- Sets and holds the preload of two back-to-back taper roller bearings on a gearbox's output shaft.
- Datum: the wide face of the rear bearing's inner ring, bore 55, which this part pushes along its seat.
- Shaft: M55 × 1 thread, ending 6.5 behind the datum.
- The bearing's rollers and cage turn just outside the inner ring's rim; keep clear of them.
- A fixed cover leaves a room 68 across and 7.3 deep behind the datum.
- The housing's rim, 80 inside, stands 4.5 behind the datum, so tools come in from behind.
- It is set by feel, to 0.4 N m of drag, and must then hold against up to 4 kN from the bearing, doubled in a stop.
- It runs in grease.

Preload set by drag can stop at any angle, so a tab washer with fixed notches won't do. This nut locks wherever it stands, with two M3 set screws on its thread.

Straight radial screws would face the housing's rim. Leaned back by 20°, they can be reached with a straight key from behind. Four open notches, 4 mm deep in the rear face, take a pin socket for the same reason.

The nut is 65 mm across and 6.5 mm high. That fills the shaft's thread and leaves 1.5 mm to the cover all round and 0.8 mm behind. The last 0.5 mm toward the bearing steps down to 63 mm, so it presses on the inner ring and stays off the cage.

C45 turned and threaded from tube is enough for this load. It is blackened.

The part in build123d (millimetres):

```python
"""Preload nut. Notched for a pin socket, and locked by two set screws.

z = 0 is its rear face, and z points toward the bearing; the datum is at z = 6.5.
"""

import math
from build123d import *

EDGE = 0.3
LEAD_IN = 0.5
MAIN_BEARING = (55, 80, 17)
REAR_CUP_Z = 76.5
REAR_CONE_Z = REAR_CUP_Z - MAIN_BEARING[2]
CARRIER_Z = 53
NUT_THREAD = MAIN_BEARING[0]
NUT_D = 65
NUT_NOSE_D = 63
NUT_H = REAR_CONE_Z - CARRIER_Z
NOTCHES, NOTCH_D, NOTCH_R, NOTCH_DEPTH, NOTCH_ANGLE = 4, 6, 33, 4, 45
LOCKS = 2
LOCK_THREAD = 3
LOCK_H, LOCK_TILT = 4.2, 20  # where the screws meet the thread; they lean back, so that a straight key passes the housing's rim


def outline(base, *corners):
    """A turned outline as (diameter, height over base). A corner is (diameter, height), with its chamfer as a third size."""
    points = []
    for k, (d, z, *chamfer_size) in enumerate(corners):
        if not chamfer_size:
            points.append((d, z - base))
            continue
        for other in (corners[k - 1], corners[k + 1]):
            share = chamfer_size[0] / math.hypot((other[0] - d) / 2, other[1] - z)
            points.append((d + (other[0] - d) * share, z + (other[1] - z) * share - base))
    return points


def half_section(points, fillets=None):
    """The sketch to revolve. fillets: a radius for each corner (diameter, height) that is rounded."""
    with BuildSketch(Plane.XZ) as section:
        with BuildLine():
            Polyline([(d / 2, z) for d, z in points], close=True)
        make_face()
        for (d, z), radius in (fillets or {}).items():
            fillet(section.vertices().sort_by_distance((d / 2, z, 0))[0], radius)
    return section.sketch


NUT_SECTION = outline(
    0,
    (NUT_THREAD + 2 * EDGE, 0), (NUT_D, 0, EDGE), (NUT_D, NUT_H - LEAD_IN, EDGE), (NUT_NOSE_D, NUT_H - LEAD_IN), (NUT_NOSE_D, NUT_H),
    (NUT_THREAD, NUT_H, EDGE), (NUT_THREAD, EDGE))


def from_below(z=0):
    """A face at height z that looks down, away from the bearing."""
    return Plane((0, 0, z), x_dir=(1, 0, 0), z_dir=(0, 0, -1))


def lock_axis(k):
    """Where a lock screw meets the thread, in the nut; z points out along the screw."""
    return Rot(0, 0, k * 360 / LOCKS) * Pos(NUT_THREAD / 2, 0, LOCK_H) * Rot(0, 90 + LOCK_TILT, 0)


with BuildPart() as nut:
    revolve(half_section(NUT_SECTION), Axis.Z)
    with Locations(from_below()), PolarLocations(NOTCH_R, NOTCHES, NOTCH_ANGLE):
        Hole(NOTCH_D / 2, NOTCH_DEPTH)
    with Locations(*(lock_axis(k) for k in range(LOCKS))):
        Hole(LOCK_THREAD / 2, NUT_D - NUT_THREAD)

result = nut.part
```
